Two of these locate a tool plate on the coupling face of a robot tool changer, thousands of times over, so 3,000 are needed a year. Each stands in a reamed hole in the aluminium face, 4 mm across and 7.5 mm deep, with a 0.3 mm bevel at its mouth. It enters a 5.5 mm bush in the tool plate, 8 mm deep, which may arrive up to 1 mm off centre. Once the faces are shut, twist in the joint pushes each one sideways with 280 N.

Finding the bush and holding it are separate jobs, so the pin has a cone above a short cylinder. The cylinder is 5.48 mm across and 1.5 mm high and takes the side load close to the face. Above it a taper of 15° a side runs up to 7 mm, where the outline is 2.5 mm across before its 1 mm nose radius. That leaves nearly 1.5 mm of lead-in on each side, against the 1 mm error. A cylinder as wide as the bush would have no clearance to slide, and the nickel would make it wider still, so the 5.48 mm is measured over the nickel and leaves 0.02 mm.

The bush rubs at every change, so the pin is 16MnCr5, turned, case-hardened, ground on shank and collar, and nickel plated.

The shank is 4.02 mm for a 0.02 mm press and 6 mm long. The wider collar makes a shoulder that sets the height. A sharp corner under it is something that a grinding wheel can't leave and a hardened pin shouldn't have, so the corner has a 0.2 mm radius; the bevel of the hole clears that. Bending at the face is 280 × 1.5 / 6.4 = 66 MPa, little for this steel.

CAD program (CadQuery, mm):

```python
"""Taper pin. Origin: middle of the shoulder."""

from math import radians, tan
import cadquery as cq

EDGE = 0.3
PIN_D, PIN_H, PIN_COLLAR, PIN_TAPER, PIN_NOSE_R = 5.48, 7, 1.5, 15, 1  # PIN_D is measured over the nickel, for a 5.5 bush
PIN_ROOT_R = 0.2  # clears the 0.3 bevel of the hole
PIN_HOLE_D = 4
PIN_SHANK_L = 6
PIN_PRESS = 0.02


def corner(x, y):
    """Selects the vertex of a sketch at this point."""
    return cq.selectors.NearestToPointSelector((x, y, 0))


r, shank = PIN_D / 2, (PIN_HOLE_D + PIN_PRESS) / 2
nose = r - (PIN_H - PIN_COLLAR) * tan(radians(PIN_TAPER))
section = (
    cq.Sketch()
    .polygon([
        (0, -PIN_SHANK_L), (shank, -PIN_SHANK_L), (shank, 0), (r, 0),
        (r, PIN_COLLAR), (nose, PIN_H), (0, PIN_H), (0, -PIN_SHANK_L),
    ])
    .vertices(corner(nose, PIN_H)).fillet(PIN_NOSE_R).reset()
    .vertices(corner(shank, 0)).fillet(PIN_ROOT_R).reset()
    .vertices(corner(shank, -PIN_SHANK_L)).chamfer(EDGE).reset()
)
pin = cq.Workplane("XZ").placeSketch(section).revolve(360, (0, 0, 0), (0, 1, 0))

result = pin
```
